Six identical pieces make the main sitting surface of an outdoor chair, 2,400 a year. They lie crosswise on two HDPE side rails, each 38 mm wide and centred 271 mm from the chair's middle. A 38 mm wide bearer supports them at mid-width. The rails' tops are cut in flats, one for each piece, 56 mm long from front to rear. Neighbouring flats meet at angles of up to 5° in the hollow of the seat.

Upright posts stand on either side, 580 mm apart. A 136 kg sitter rests on about four pieces at once, so take 334 N on each.

Rain must run through, with at least 3 mm open between pieces. Bare legs touch the edges and the tops. In summer the seat reaches 50 °C.

HDPE, like the frame under it: both then grow alike in the heat, and the screws aren't dragged sideways. The piece is cut from 50 × 19 mm round-edged strip, with 3 mm edges for bare legs.

A 50 mm width on a 56 mm flat leaves a gap of 6 mm. Where the seat is hollow the tops lean together, and 6 - 2 × 19 × tan 2.5° = 4.3 mm stays open.

The length of 578 mm stops 1 mm short of each post.

Between rail and bearer the clear span is 233 mm, carrying 167 N. That bends the slat by 167 × 233 / 8 = 4.9 Nm, or 1.6 MPa, and it sags about 1.2 mm. A thicker board would gain nothing that a sitter could feel.

One countersunk 4 × 40 screw at each end goes into the middle of the rail. Ends and holes are the same left and right, so a slat can't be fitted the wrong way round.

The model, in CadQuery:

```python
"""Seat slat."""

import cadquery as cq

THICK, THIN, EDGE_R = 38, 19, 3
BASE_X = 214  # inner face of base side and stile
RAIL_X = BASE_X + THICK  # inner face of the seat rail
POST_X = RAIL_X + THICK  # inner face of the posts
SLAT_W, SLAT_L = 50, 2 * POST_X - 2
SLAT_SCREW = (4, 40)
SCREW_PLAY = 0.5

screw_x = RAIL_X + THICK / 2

slat = (
    cq.Workplane("XY")
    .box(SLAT_L, SLAT_W, THIN, centered=(True, True, False))
    .edges("|X")
    .fillet(EDGE_R)
    .faces(">Z")
    .workplane(origin=(0, 0, THIN))
    .pushPoints([(screw_x, 0), (-screw_x, 0)])
    .cskHole(SLAT_SCREW[0] + SCREW_PLAY, 2 * SLAT_SCREW[0], 90)
)

result = slat
```
